Left side plate of a circuit breaker's spring mechanism, 1,500 a year. Positions (rearward, up) in mm from the camshaft axis.

- Bearings: 22 mm bush (0, 0), 14 mm bush (−46, 13), 10 mm shafts (−27, 104) and (−40, 92), 4 mm shaft (−23.5, 123.5).
- Pressed pins: 10 mm (100, −42); 8 mm (18, 109), (18, 52), (33.5, 31), (−38.5, 57.9), (6.8, −44.1), (−17.8, 29.9); 4 mm (45.9, −7.8), (10.5, 94), (−2, 20.5).
- M6 screws: (102, −22), (34, 141.5). Grommet, 16 mm: (31.5, −62).
- Pole shaft, from behind: (38, 89); 30 mm hub welded on 0.3 outboard.
- Moulded case: face 52 behind, 6.3 mm screws 21.5 outboard of the inner face, at heights −64, 137 and 159. A pocket in that face, 60 deep, takes the plate's tail: at its mouth it spans heights −71 to −13, and its side wall is 10 outboard of the inner face.
- Coil deck: underside at 129, M4 screw 12 inboard, 13 behind.
- In front: cover's inside at −61; open button's flange, pressed, at −50, heights 94 to 124; trip bar from −43 to −37, underside at 107.
- Closing spring: up to 830 N rearward on the 10 mm pin, returned through both bushes; 10,000 operations, −20 to 60 °C.

The mechanism's shafts and through pins take their places from this plate, so their holes all lie in one blank. Laser-cut and bent 4 mm S355 does that without a press tool, which 1,500 a year wouldn't repay. It is zinc-plated.

The plate reaches back to the spring's 10 mm pin. The charged spring then loads only the steel between that pin and the two bushes, and doesn't load the screws in the moulded case. The pin bears with 830 / (10 × 4) = 21 MPa.

Two feet are bent outward to the case screws: the lower takes one, the upper two. A ledge bent inward carries the coil deck.

The pole shaft is already in place when the mechanism goes on, so its opening is a slot to the rear edge. At 32 mm wide it also clears the weld of the 30 mm hub beside the plate.

Holes for pressed pins are 0.02 mm under size. The latch shafts have 0.1 mm of play. A laser holds only about 0.1 mm, so it cuts the holes for pins, shafts and bushes 0.3 mm small, and they are reamed to size after plating.

The part in OpenSCAD (millimetres):

```openscad
// Frame plate left.

$fn = 96;
eps = 0.01;

function polar(centre, radius, angle) = centre + radius * [cos(angle), sin(angle)];
function heading(a, b) = atan2(b[1] - a[1], b[0] - a[0]);
function turned(point, centre, angle) = polar(centre, norm(point - centre), heading(centre, point) + angle);
// The point gap to the left of an arm's end: where a stop pin meets it.
function beside(boss, root, gap) = polar(boss, gap, heading(root, boss) + 90);

PLAY = 0.1;
PRESS = 0.02;
CLEAR_6 = 6.6;
CLEAR_6_3 = 7;
INTERLOCK_FOOT = [72, 59];
INTERLOCK_R = 4;
POLE_PITCH = 115;
CASE_FRONT = 104;
MOUNTS_Z = [79, 280, 302];  // screws into the partitions
NOSE_FRONT = -12;
BUTTON_TRAVEL = 6;
PIN_D = 8;
POLE_SHAFT = [90, 232];
PLATE_T = 4;
LOBE_HUB = 15;
FRAME_HALF = 36;
CAMSHAFT = [52, 143];
ANCHOR = [6, 156];
LINK_R = 8;
TRIP_SWING = 26;
TRIP_ELBOW = polar(CAMSHAFT, 46, 78);
TRIP_HEAD = polar(CAMSHAFT, 76, 89);
TRIP_EYE = [72, 165];
LEVER_SPRING = 34;
TRIP_STOP = turned(turned(TRIP_ELBOW + [28, LINK_R + PIN_D / 2], TRIP_ELBOW, heading(TRIP_ELBOW, TRIP_HEAD)),
                   CAMSHAFT, TRIP_SWING);
SPRING_FOOT = [152, 101];
SPRING_PIN_D = 10;
CAM_SEAT = [22, 19];
PAWL_SPRING = 20;
EYE_R = 3.5;
POST_D = 4;
SPRING_REACH = EYE_R + PAWL_SPRING + POST_D / 2;
DRIVE_PAWL = polar(CAMSHAFT, 44, 58);
RESET_STOP = beside(DRIVE_PAWL, CAMSHAFT, -LINK_R - PIN_D / 2);  // one rod stops the trip lever, and the handle at both ends
LEVER_BUSH = [14, 8];
OPEN_PAWL = [70, 252];
OPEN_PAWL_EYE = [86, 256];
OPEN_LATCH = [25, 247];
CLOSE_PAWL = [70, 195];
CLOSE_LATCH = [12, 235];
LATCH_D = 10;
TRIP_BAR_SEAT = 3;
INTERLOCK_HEAD = OPEN_LATCH + [-15, TRIP_BAR_SEAT - INTERLOCK_R];
INTERLOCK_WAY = heading(INTERLOCK_FOOT, INTERLOCK_HEAD);
INTERLOCK_GUIDES = [for (reach = [42, 120]) polar(INTERLOCK_FOOT, reach, INTERLOCK_WAY)];
PILLAR_D = 10;
PILLARS = [[154, 121], OPEN_PAWL_EYE + [0, EYE_R + PAWL_SPRING + PILLAR_D / 2]];
WIRE_HOLE = [83.5, 81];
GROMMET_D = 16;
FRAME_EARTH = [54, 77];
DECK_Z = 272;
DECK_SCREW = [24, 65];
POSITION_EYE = [50, 189];
CATCH_PIVOT = polar(CLOSE_LATCH, 16, -140);
CATCH_BOSS = 4;
FAULT_SHAFT = [28.5, 266.5];
FAULT_SHAFT_D = 4;

TRIP_POST = polar(TRIP_EYE, EYE_R + LEVER_SPRING + POST_D / 2, -49);
LATCH_POST = polar(OPEN_LATCH + [12, -10], SPRING_REACH, 0);
POSITION_POST = POSITION_EYE - [0, SPRING_REACH];

bend = 2 * PLATE_T;
nose = NOSE_FRONT + 5;
face = NOSE_FRONT + 8 + BUTTON_TRAVEL;
edge = CASE_FRONT - bend;
low = 68;
top = DECK_Z - bend;
feet = [[70, 87], [270, 312]];
ledge = [58, 72];
tail = [162, 91, 128];
screw_x = POLE_PITCH / 2 - FRAME_HALF;
sill = OPEN_LATCH[1] + TRIP_BAR_SEAT - 1;  // the trip bar crosses over the sill


module discs(centres, d) {
    for (centre = centres) translate(centre) circle(d = d);
}

// Two round ends and their tangents.
module arm(a, ra, b, rb) {
    hull() {
        translate(a) circle(ra);
        translate(b) circle(rb);
    }
}

// The section of a bent sheet: up from start to end, then off to x = reach.
module strip(start, end, reach, t) {
    centre = [2 * t, end - 2 * t];
    step = 360 / $fn;
    polygon([
        [0, start],
        for (a = [180 : -step : 90]) polar(centre, 2 * t, a),
        [reach, end],
        [reach, end - t],
        for (a = [90 : step : 180]) polar(centre, t, a),
        [t, start]
    ]);
}

module side_profile() {
    difference() {
        union() {
            polygon([
                [nose, 100], [42, 84], [42, low], [edge, low], [edge, tail[1]],
                [tail[0], tail[1]], [tail[0], tail[2]], [CASE_FRONT - 1, tail[2]],
                [CASE_FRONT - 1, 200], [edge, 207], [edge, feet[1][1]], [77, feet[1][1]],
                [77, top], [22, top], [16.5, sill], [face, sill], [face, 176], [nose, 167]
            ]);
            arm(FAULT_SHAFT - [0, 5], 5.5, FAULT_SHAFT, 5);
        }
        discs([FAULT_SHAFT], FAULT_SHAFT_D + PLAY);
        arm(POLE_SHAFT, LOBE_HUB + 1, POLE_SHAFT + [20, 0], LOBE_HUB + 1);  // clears the weld of the lobe beside it
        discs([CATCH_PIVOT], 2 * CATCH_BOSS + 2);  // for the closing rocker's pin, which only the right plate has; empty here
        discs([CAMSHAFT], CAM_SEAT[0] - PRESS);
        discs([ANCHOR], LEVER_BUSH[0]);
        discs([SPRING_FOOT], SPRING_PIN_D - PRESS);
        discs([OPEN_LATCH, CLOSE_LATCH], LATCH_D + PLAY);
        discs([OPEN_PAWL, RESET_STOP, TRIP_STOP, CLOSE_PAWL], PIN_D - PRESS);
        discs(INTERLOCK_GUIDES, PIN_D - PRESS);
        discs([TRIP_POST, LATCH_POST, POSITION_POST], POST_D - PRESS);
        discs(PILLARS, CLEAR_6);
        discs([WIRE_HOLE], GROMMET_D);
        discs([FRAME_EARTH], 6);  // for the earth screw, which only the right plate has; empty here
    }
}

// A side plate with feet bent outward and a ledge bent inward; x = 0 is its inner face.
module frame_plate() {
    translate([0, -CAMSHAFT[0], -CAMSHAFT[1]])
    difference() {
        union() {
            rotate([90, 0, 90]) linear_extrude(PLATE_T) side_profile();
            for (foot = feet)
                translate([0, 0, foot[0]])
                    linear_extrude(foot[1] - foot[0])
                        strip(edge - 1, CASE_FRONT, screw_x + 8, PLATE_T);
            translate([PLATE_T, ledge[1], 0])
                rotate([90, 0, 0])
                    linear_extrude(ledge[1] - ledge[0])
                        mirror([1, 0])
                            strip(top - 1, DECK_Z, PLATE_T + FRAME_HALF + 7 - DECK_SCREW[0], PLATE_T);
        }
        for (z = MOUNTS_Z)
            translate([screw_x, CASE_FRONT + eps, z])
                rotate([90, 0, 0])
                    cylinder(d = CLEAR_6_3, h = PLATE_T + 2 * eps);
        translate([DECK_SCREW[0] - FRAME_HALF, DECK_SCREW[1], DECK_Z - PLATE_T - eps])
            cylinder(d = 4, h = PLATE_T + 2 * eps);
    }
}

mirror([1, 0, 0]) frame_plate();
```
